- One of two arms that hold the front lifting handle of a cargo robot.
- Datum: the middle of the strut's foot, on an upright steel face 40 mm wide. The face reaches 98 mm below the datum and 70 mm above it.
- The handle is a round tube 42 mm in diameter. It lies level across the robot, its axis 236 mm ahead of the datum and 236 mm above it.
- Load: 1,600 N up or down at the handle, often jerked.
- Rain must not stay inside. The post behind the foot has a drain hole near the foot's lower edge.
- 60 a year.

Load and reach give 1,600 N x 236 mm = 378 N m at the foot. A 60 x 40 x 2 tube in S235, set with its 60 mm side upright, takes that at 62 MPa and leaves a margin for jerks. It is also exactly as wide as the face it is welded to.

The handle lies as far ahead as above, so the strut runs at 45 degrees. One mitre makes a foot 85 mm tall, a long weld where the moment is greatest.

The upper end is coped to 42 mm. The tube begins 8 mm short of the handle's axis, so its side walls cup the near side of the handle and locate it for welding.

The strut is higher than the handle is thick, so there are gaps above and below it, and rain gets in. I leave the foot end open, so the water runs down to the drain in the post.

CAD program (CadQuery, mm):

```python
"""Front strut.

The origin lies on the handle's axis. X runs down the tube to the foot, and Z points up and back, square to the tube.
The brief's datum, the middle of the foot, is at X = 333.8. FRONT_X and FRONT_HANDLE are places on the whole robot.
"""

import math
import cadquery as cq

TUBE_W, TUBE_H, TUBE_T = 60, 40, 2
FRONT_X = 930
HANDLE_D = 42
FRONT_HANDLE = (1226, 561)
FRONT_SLOPE = 45
FRONT_STRUT_L = (FRONT_HANDLE[0] - FRONT_X - TUBE_W) / math.cos(math.radians(FRONT_SLOPE))
STRUT_SHORT = 8  # the strut ends this short of the handle's axis


def rounded_bar(w, h, radius, length):
    return (
        cq.Workplane("YZ", origin=(STRUT_SHORT, 0, 0))
        .rect(w, h)
        .extrude(length)
        .edges("|X")
        .fillet(radius)
    )


w = TUBE_H
h = TUBE_W
length = FRONT_STRUT_L
slope = FRONT_SLOPE

tube = rounded_bar(w, h, 2 * TUBE_T, length + h).cut(
    rounded_bar(w - 2 * TUBE_T, h - 2 * TUBE_T, TUBE_T, length + h)
)

# the foot's slanted end
run = h * math.tan(math.radians(slope))
foot_cut = (
    cq.Workplane("XZ")
    .polyline([(length + run, -h), (length + 2 * h, -h), (length + 2 * h, h), (length - run, h)])
    .close()
    .extrude(w, both=True)
)

handle = cq.Workplane("XZ").circle(HANDLE_D / 2).extrude(w, both=True)

result = tube.cut(foot_cut).cut(handle)
```
